- Job: the beam and guide of a motor-driven slide. A carriage runs along it on four open plastic liners, dry, in carton dust.
- Datum: middle of the underside; x along, y across, z up.
- End blocks meet it at x ±300. Each is held by four M4 screws, reaching 12.7 mm in, at y ±32.5, z 22.5 and y ±23, z 5.5.
- Two 6 x 16 mm dowels at each end, half in the rail, at y ±37, z 30. They set the blocks' feet level with the underside.
- Liners of 10.2 mm bore run on axes at y ±37, z 30. They are open for 75°, downward and inward.
- Apart from the tracks themselves, keep within y ±37.8 and below z 27.2.
- Switches and hold-down bolts use hammer nuts for slot 6 of the 20 mm profile series, anywhere along the length.
- Load: 2,000 N shared by four liners, sometimes with only the ends supported.
- 600 a year.

The rail has one constant section with two guide tracks at a fixed pitch, so I extrude it in 6063-T6, saw it to length and hard anodise it. The tracks leave the die at 9.9 mm, which leaves room for the coating and the extrusion's tolerance inside a 10.2 mm liner.

The body is a hollow box, 73 x 26.5 mm, with 1.7 mm walls and a middle web. Its top is 0.7 mm below the lowest moving part between the tracks. The four screw ports open into the cells through 1.6 mm slits, so they aren't separate hollows in the die. Each track has a 4 mm void, small enough for the 5.98 mm dowel hole to clean up all round.

The underside is milled, and the dowel holes keep their height above it within 0.03 mm. One T-slot in each side and two underneath take the nuts. Chamfers of 0.6 mm at the track ends lead the liners on.

The model, in FreeCAD:

```python
"""Rail."""

import math
import FreeCAD as App
import Part
from FreeCAD import Vector

STROKE = 500
CARRIAGE_L = 100
SPAN = STROKE + CARRIAGE_L
SMALL_LEAD_IN = 0.3
DRILL_POINT = 118
CORE = {2.5: 2.05, 3: 2.5, 4: 3.3, 5: 4.2, 6: 5, 8: 6.8}
TRACK_D, TRACK_Y, TRACK_Z = 10, 37, 30
TRACK_UNDER = 0.1  # the die is this much under size, for the hard anodising and the extrusion's tolerance
TRACK_VOID = 4  # small, so that the dowel holes clean up all round wherever the die leaves it
TRACK_LEAD_IN = 0.6
RAIL_W, RAIL_H = 73, 26.5
RAIL_WALL, RAIL_FILLET = 1.7, 0.5
RAIL_SCREW = 4
RAIL_THREAD = 16
UPPER_PORT = (32.5, 22.5)
LOWER_PORT = (23, 5.5)
PORT_BOSS, PORT_SLIT, PORT_OPENS = 7, 1.6, (210, 60)
T_SLOT = (6.2, 12, 4)  # mouth, width and depth of slot 6 of the 20 mm profile series: hammer nuts drop in anywhere and turn a quarter
SIDE_SLOT_Z, FOOT_SLOT_Y = 8, 12.5
RAIL_DOWEL, RAIL_DOWEL_L = 6, 16  # ISO 2338, in the ends of the tracks
DOWEL_PRESS = 0.02
LINER_FROM = -79
LINER_WRAP = 285
RAIL_PORTS = [(side * y, z) for y, z in (UPPER_PORT, LOWER_PORT) for side in (1, -1)]
TRACKS = [(side * TRACK_Y, TRACK_Z) for side in (1, -1)]

ORIGIN, X, Y, Z = Vector(0, 0, 0), Vector(1, 0, 0), Vector(0, 1, 0), Vector(0, 0, 1)


def tan(degrees):
    return math.tan(math.radians(degrees))


def point_length(d):
    """Length of a twist drill's point."""
    return d / 2 / tan(DRILL_POINT / 2)


def bore(d, depth, mouth=0, point=False):
    """The room of a hole going down from z = 0, with a chamfered mouth and a drill's point."""
    outline = [(0, 0), (d / 2 + mouth, 0)]
    if mouth:
        outline.append((d / 2, -mouth))
    outline += [(d / 2, -depth), (0, -depth - point * point_length(d)), (0, 0)]
    profile = Part.Face(Part.makePolygon([Vector(x, 0, z) for x, z in outline]))
    return profile.revolve(ORIGIN, Z, 360)


def facing(at, way):
    """A place whose z points out of the face at that point."""
    return App.Placement(Vector(*at), App.Rotation(Z, Vector(*way)))


def at_end(y, z):
    """A point of the section, at the rail's -x end."""
    return Vector(-SPAN / 2, y, z)


def lines(*points):
    return Part.makePolygon([at_end(y, z) for y, z in points]).Edges


def arc(start, via, end):
    return [Part.Arc(at_end(*start), at_end(*via), at_end(*end)).toShape()]


def prism(edges):
    """An outline of the section, over the length of the rail."""
    return Part.Face(Part.Wire(edges)).extrude(Vector(SPAN, 0, 0))


def round_corners(shape, chosen):
    """Fillets on the lengthwise edges that are chosen by their y and z."""
    edges = [e for e in shape.Edges if e.Length > SPAN - 1 and chosen(e.CenterOfMass.y, e.CenterOfMass.z)]
    return shape.makeFillet(RAIL_FILLET, edges)


def rail_extrusion():
    """The extrusion: a two-cell box with hollow tracks on its upper corners, four T-slots and four screw ports."""
    mouth, slot_w, slot_depth = T_SLOT
    edge, wall = RAIL_W / 2, RAIL_WALL
    boss = PORT_BOSS / 2
    diagonal = math.sqrt(0.5)

    # the cell
    around = slot_w / 2 + wall
    slot_top = slot_depth + 2 * wall
    slot_back = edge - slot_depth - 2 * wall
    upper_y, upper_z = UPPER_PORT
    lower_y, lower_z = LOWER_PORT
    boss_start = (lower_y - math.sqrt(boss**2 - (slot_top - lower_z)**2), slot_top)
    boss_end = (lower_y + boss, lower_z)
    upper_start = (upper_y, upper_z - boss)
    upper_end = (upper_y - boss, upper_z)
    cell = prism(
        arc(boss_start, (lower_y, lower_z + boss), boss_end)
        + lines(
            boss_end,
            (lower_y + boss, wall),
            (slot_back, wall),
            (slot_back, SIDE_SLOT_Z + around),
            (edge - wall, SIDE_SLOT_Z + around),
            (edge - wall, upper_z - boss),
            upper_start,
        )
        + arc(upper_start, (upper_y - boss * diagonal, upper_z - boss * diagonal), upper_end)
        + lines(
            upper_end,
            (upper_y - boss, RAIL_H - wall),
            (wall / 2, RAIL_H - wall),
            (wall / 2, wall),
            (FOOT_SLOT_Y - around, wall),
            (FOOT_SLOT_Y - around, slot_top),
            boss_start,
        )
    )
    cell = round_corners(cell, lambda y, z: y < FOOT_SLOT_Y or y > edge - slot_depth - 3 * wall and z < SIDE_SLOT_Z + slot_w / 2 + 2 * wall)
    rooms = [cell]
    for (y, z), toward in zip((UPPER_PORT, LOWER_PORT), PORT_OPENS):
        rooms.append(Part.makeCylinder(CORE[RAIL_SCREW] / 2, SPAN, at_end(y, z), X))
        slit = Part.makeBox(SPAN, boss + RAIL_FILLET, PORT_SLIT, at_end(0, -PORT_SLIT / 2))
        slit.rotate(ORIGIN, X, toward)
        slit.translate(Vector(0, y, z))
        rooms.append(slit)

    # half of the section
    radius = (TRACK_D - TRACK_UNDER) / 2
    track_top = (TRACK_Y - math.sqrt(radius**2 - (TRACK_Z - RAIL_H)**2), RAIL_H)
    track_side = (edge, TRACK_Z - math.sqrt(radius**2 - (TRACK_Y - edge)**2))
    half = prism(
        lines(
            track_top,
            (0, RAIL_H),
            (0, 0),
            (FOOT_SLOT_Y - mouth / 2, 0),
            (FOOT_SLOT_Y - mouth / 2, wall),
            (FOOT_SLOT_Y - slot_w / 2, wall),
            (FOOT_SLOT_Y - slot_w / 2, wall + slot_depth),
            (FOOT_SLOT_Y + slot_w / 2, wall + slot_depth),
            (FOOT_SLOT_Y + slot_w / 2, wall),
            (FOOT_SLOT_Y + mouth / 2, wall),
            (FOOT_SLOT_Y + mouth / 2, 0),
            (edge, 0),
            (edge, SIDE_SLOT_Z - mouth / 2),
            (edge - wall, SIDE_SLOT_Z - mouth / 2),
            (edge - wall, SIDE_SLOT_Z - slot_w / 2),
            (edge - wall - slot_depth, SIDE_SLOT_Z - slot_w / 2),
            (edge - wall - slot_depth, SIDE_SLOT_Z + slot_w / 2),
            (edge - wall, SIDE_SLOT_Z + slot_w / 2),
            (edge - wall, SIDE_SLOT_Z + mouth / 2),
            (edge, SIDE_SLOT_Z + mouth / 2),
            track_side,
        )
        + arc(track_side, (TRACK_Y + radius * diagonal, TRACK_Z + radius * diagonal), track_top)
    )
    half = round_corners(half, lambda y, z: y > wall and z < TRACK_Z - wall)
    rooms.append(Part.makeCylinder(TRACK_VOID / 2, SPAN, at_end(TRACK_Y, TRACK_Z), X))
    for room in rooms:
        half = half.cut(room)
    half = half.removeSplitter()
    return half.fuse(half.mirror(ORIGIN, Y)).removeSplitter()


def track_lead_ins():
    """The chamfers that the two tracks have at the rail's +x end, as far round as the liners reach."""
    radius = (TRACK_D - TRACK_UNDER) / 2
    profile = Part.Face(Part.makePolygon([
        Vector(0, radius - TRACK_LEAD_IN, 0),
        Vector(0, radius + SMALL_LEAD_IN, 0),
        Vector(-TRACK_LEAD_IN - SMALL_LEAD_IN, radius + SMALL_LEAD_IN, 0),
        Vector(0, radius - TRACK_LEAD_IN, 0),
    ]))
    profile.rotate(ORIGIN, X, LINER_FROM)
    profile.translate(Vector(SPAN / 2, TRACK_Y, TRACK_Z))
    cut = profile.revolve(Vector(0, TRACK_Y, TRACK_Z), X, LINER_WRAP)
    return [cut, cut.mirror(ORIGIN, Y)]


rail = rail_extrusion()
cuts = []
for lead_in in track_lead_ins():
    cuts += [lead_in, lead_in.rotated(ORIGIN, Z, 180)]
for end in (1, -1):
    for y, z in RAIL_PORTS:
        place = facing((end * SPAN / 2, y, z), (end, 0, 0))
        cuts.append(bore(RAIL_SCREW, RAIL_THREAD).transformed(place.toMatrix()))
    for y, z in TRACKS:
        place = facing((end * SPAN / 2, y, z), (end, 0, 0))
        cuts.append(bore(RAIL_DOWEL - DOWEL_PRESS, RAIL_DOWEL_L / 2, mouth=SMALL_LEAD_IN, point=True).transformed(place.toMatrix()))
for cut in cuts:
    rail = rail.cut(cut)

result = rail.removeSplitter()
Part.show(result)
```
